- Holds a servo motor beside a hollow reducer in a robot's base, and sets the tension of the belt between them.
- Datum: the reducer's vertical axis; x forward.
- Above: four pillars with M4 threads, hanging from the reducer on a 72 circle at 20°, 105°, 255° and 340°.
- Motor below: axis at x = -49.1, adjustable by 1 mm each way; pilot 50 across, four M4 threads on a 70 circle, 1.5 kg. Its pulley is about 35 across.
- Cables pass down the axis in a turning tube 29 mm across, which ends level with the plate.
- Also carried: a circuit board on M3 pillars at x = 30 and 60, y = ±24, and a cable pillar, M4, at (0, 21).
- Belt pull: up to 280 N.
- Room: a radius of 72, with a bay behind 98 wide, back to x = -94, or -90 at the screw bosses on its back wall.
- Dry, inside a sealed housing. 3000 a year.

Everything here lies in one plane, so a flat plate is enough. It is 5 mm of 5052-H32, laser cut, with the threads tapped in a jig. Inside a sealed housing it needs no coating.

The belt is tightened by sliding the plate. Its four pillar holes are slots along x, 4.5 wide and 6.5 long, which give the millimetre each way. Washers and screws then clamp it. Slots at the motor would do the same, but its pilot hole would have to be a slot too, and would no longer centre it.

The motor's hole is 50.4 mm. It centres the pilot and lets the pulley through, so the pulley can go on the shaft first. A 32 mm hole on the axis clears the tube. Between these two holes 49.1 - 25.2 - 16 = 7.9 mm of plate remains.

The outline is 84 wide at the pillars and narrows to 62 behind the motor, which clears the bay's walls.

The part in CadQuery (millimetres):

```python
"""J1 motor plate."""

import math
import cadquery as cq

CLEAR = {4: 4.5}
MOTOR_PILOT, MOTOR_PCD, MOTOR_SCREW = 50, 70, 4
REDUCER_BORE = 30
BELT_PITCH, BELT_SMALL, BELT_LARGE = 5, 20, 32  # HTD 5M
BELT_LENGTH = 230
MOTOR_PLATE_T = 5
BOARD_AT = 45
BOARD_HOLES = (30, 48)


def bolt_circle(at, pcd, angles):
    """Points on a circle about a centre, at a list of angles."""
    return [
        (at[0] + pcd / 2 * math.cos(math.radians(angle)), at[1] + pcd / 2 * math.sin(math.radians(angle)))
        for angle in angles
    ]


def centres(pitch, small, large, length):
    """The distance between two pulleys that a belt of this pitch length gives."""
    free, step = length - pitch * (small + large) / 2, pitch * (large - small) / math.pi
    return round((free + math.sqrt(free**2 - 2 * step**2)) / 4, 1)


J1_CENTRES = centres(BELT_PITCH, BELT_SMALL, BELT_LARGE, BELT_LENGTH)
SPACERS = (72, (20, 105, 255, 340), 4)  # circle, angles and thread, behind the reducer
BOARD_SCREWS = [(BOARD_AT + u * BOARD_HOLES[0] / 2, v * BOARD_HOLES[1] / 2) for u in (1, -1) for v in (1, -1)]
BASE_POST = (0, 21)
CORNERS = [(-80, -31), (-15, -42), (65, -29), (65, 29), (-15, 42), (-80, 31)]

plate = (
    cq.Workplane("XY")
    .polyline(CORNERS)
    .close()
    .extrude(MOTOR_PLATE_T)
    .edges("|Z")
    .edges("<Y or >Y")
    .fillet(10)
    .edges("|Z")
    .edges("<X or >X")
    .fillet(4)
)

spacer_slot = CLEAR[SPACERS[2]]
result = (
    plate.faces(">Z")
    .workplane(origin=(0, 0, 0))
    .pushPoints([(0, 0)])
    .hole(REDUCER_BORE + 2)
    .pushPoints([(-J1_CENTRES, 0)])
    .hole(MOTOR_PILOT + 0.4)
    .pushPoints(bolt_circle((-J1_CENTRES, 0), MOTOR_PCD, (45, 135, 225, 315)))
    .hole(CLEAR[MOTOR_SCREW])
    .pushPoints(BOARD_SCREWS)
    .hole(3)
    .pushPoints([BASE_POST])
    .hole(4)
    .pushPoints(bolt_circle((0, 0), *SPACERS[:2]))
    .slot2D(spacer_slot + 2, spacer_slot)
    .cutThruAll()
)
```
